- Hangs a camera gimbal in a drone's nose on four soft dampers, and carries the gimbal's circuit board.
- Datum: pan axis at the pan motor's mounting face; y rearward, z up.
- Damper necks 4.8 mm across, with grooves 1.2 mm wide: x ±15.3, y -11.2 and +17.
- Pan motor below: 13 mm across, 6 mm high, M1.6 threads at x ±4.6, centring recess 6.4 mm across and 1 mm deep.
- Board above: 22 x 31 mm, underside at z 4, screws at (8.2, -9.1) and (-8.2, 16.1).
- The moving arm's stop lug points rearward at mid-travel. It is 14 degrees wide, at radii 10.9 to 12.2, and reaches up to z -3.8. Travel is ±32.5 degrees, plus 3 before it stops.
- Four lead bundles, up to 1.3 mm thick, wind loosely round the motor, leave on the right and rise beside the plate. The pan motor's own bundle, 1.3 mm thick, leaves beside them.
- Bay: 39 mm wide, y -17.5 to +22.3; the plate must sway in it.
- Hanging load about 20 g.
- 100,000 a year.

The dampers' grooves set the sheet at 1.2 mm, and 20 g asks for no more. It is moulded in ABS, because bosses, skirt and spigot then come in one piece.

Four ears reach out to the dampers and stop about 1 mm short of the bay's sides, which leaves room to sway. Between them the plate narrows to 24.7 mm, so the leads can rise past its edge.

A round skirt, 21.8 mm inside and 24 mm outside, hangs round the pan motor. It keeps the loose turns of the leads off the bay's walls, and a notch on the right lets them out. The skirt also serves as the stop: an 85 degree gap in its lower rim gives the 14 degree lug 65 degrees of travel and 3 to spare at each end.

A 6.3 mm spigot centres the motor, and two screws hold it from above. Two bosses lift the board 2.8 mm off the plate, which clears the screws' heads.

The part in CadQuery (millimetres):

```python
"""Gimbal plate. The brief's datum lies at (0, PAN_Y, PLATE_Z), which is (0, -63, 51.4) here; the axes point the same way."""

import math
import cadquery as cq

WALL = 1.2                      # the plate's thickness, which fits the dampers' grooves
DRAFT = 1.0
CORNER_R, ROOT_R = 0.5, 0.3     # inside corners between walls, and at the roots of ribs and bosses
PILOT_D = 1.3
CLEAR_D = 1.9
BOSS_D = 3.8
PAN_Y = -63
GIMBAL_MOTOR_H = 6
GIMBAL_BOLT_R = 4.6
PAN_ARM_Z = (43, 45.4)
PLATE_Z = PAN_ARM_Z[1] + GIMBAL_MOTOR_H
SKIRT_D = (21.8, 24)            # round the pan motor
RANGES = {"pan": (-32.5, 32.5), "roll": (-20, 20), "tilt": (-90, 30)}
STOP_LUG, OVERRUN = 14, 3       # degrees across each axis' stop lug, and from the end of its range to the stop
DAMPERS = [(15.3, -74.2), (15.3, -46)]
DAMPER_NECKS = (4.8, 3)         # in the plate, where the mould's core leaves, and in the bay's roof
DRIVER_Z = 55.4
DRIVER_SCREWS = [(8.2, -72.1), (-8.2, -46.9)]


def lean(height, draft=DRAFT):
    """How far a drafted wall leans in over that height."""
    return abs(height) * math.tan(math.radians(draft))


def symmetric(half):
    """The whole outline from its +x half, listed from front to back."""
    return [*half, *((-x, y) for x, y in reversed(half))]


def peg(d, x, y, z0, z1, draft=0.6):
    """A boss or a core pin: d across at z0, narrowing toward z1 by the draft."""
    way = cq.Vector(0, 0, math.copysign(1, z1 - z0))
    cone = cq.Solid.makeCone(d / 2, d / 2 - lean(z1 - z0, draft), abs(z1 - z0), cq.Vector(x, y, z0), way)
    return cq.Workplane(obj=cone)


def boss(d, x, y, tip, root):
    """A boss or a pocket that is d across at its tip and grows toward its root."""
    return peg(d, x, y, tip, root, -0.6)


def rim(z):
    """Picks the full circles that lie at that height."""
    return lambda edge: edge.IsClosed() and abs(edge.Center().z - z) < 0.01


def sides(*points):
    return [(s * x, y) for x, y in points for s in (1, -1)]


def stop_notch(axis, r0, r1, z0, z1):
    """The room that the moving arm's stop lug swings in."""
    half = (RANGES[axis][1] - RANGES[axis][0] + STOP_LUG) / 2 + OVERRUN
    return (
        cq.Workplane("XZ")
        .polyline([(r0, z0), (r1, z0), (r1, z1), (r0, z1)])
        .close()
        .revolve(2 * half, (0, 0, 0), (0, 1, 0))
        .rotate((0, 0, 0), (0, 0, 1), 90 - half)
    )


def make_gimbal_plate():
    """It hangs on the dampers, and carries the pan motor below and the driver board above. The leads wind round the motor inside its skirt."""
    top, ((x, front), (_, rear)), ear, waist = PLATE_Z + WALL, DAMPERS, DAMPER_NECKS[0] / 2 + 0.9, SKIRT_D[1] / 2 + ROOT_R + 0.05
    plate = (
        cq.Workplane("XY", origin=(0, 0, PLATE_Z))
        .polyline(symmetric([
            (x + ear, front - ear), (x + ear, front + 2.7), (waist, front + 6.2),
            (waist, rear - 6.2), (x + ear, rear - 2.7), (x + ear, rear + ear),
        ]))
        .close()
        .extrude(WALL)
    )
    plate = plate.edges("|Z").edges("not(<Y or >Y)").fillet(2)
    plate = plate.edges("|Z").edges("<Y or >Y").fillet(ear)

    plate = plate.union(peg(SKIRT_D[1], 0, PAN_Y, PLATE_Z + 0.1, PAN_ARM_Z[1] + 0.8, DRAFT))
    plate = plate.edges().filter(rim(PLATE_Z)).fillet(ROOT_R)
    plate = plate.cut(boss(SKIRT_D[0], 0, PAN_Y, PLATE_Z, PAN_ARM_Z[1]).faces(">Z").edges().fillet(CORNER_R))

    grow = 2 * lean(GIMBAL_MOTOR_H)
    slot = (
        cq.Workplane("XY", origin=(-11, PAN_Y, PAN_ARM_Z[1]))
        .rect(4 + grow, 6.6 + grow)
        .workplane(offset=GIMBAL_MOTOR_H)
        .rect(4, 6.6)
        .loft(ruled=True)
    )
    plate = plate.cut(stop_notch("pan", 10, 13, 0, 2.5).translate((0, PAN_Y, PAN_ARM_Z[1]))).cut(slot)

    plate = plate.union(cq.Workplane("XY", origin=(0, PAN_Y, PLATE_Z - 0.9)).circle(6.3 / 2).extrude(0.9))
    for sx, sy in DRIVER_SCREWS:
        plate = plate.union(boss(BOSS_D, sx, sy, DRIVER_Z, top - 0.1))
    plate = plate.edges().filter(rim(top)).fillet(ROOT_R)

    # For the two screws in a face of a gimbal motor.
    plate = (
        plate.copyWorkplane(cq.Workplane("XY", origin=(0, 0, top)))
        .pushPoints(sides((GIMBAL_BOLT_R, PAN_Y)))
        .hole(CLEAR_D - 0.1)
    )
    # Holes for thread-forming screws, with a lead-in.
    plate = (
        plate.copyWorkplane(cq.Workplane("XY", origin=(0, 0, DRIVER_Z)))
        .pushPoints(DRIVER_SCREWS)
        .cskHole(PILOT_D, CLEAR_D, 90, 4.2)
    )
    return (
        plate.copyWorkplane(cq.Workplane("XY", origin=(0, 0, top)))
        .pushPoints(sides(*DAMPERS))
        .hole(DAMPER_NECKS[0])
    )


result = make_gimbal_plate()
```
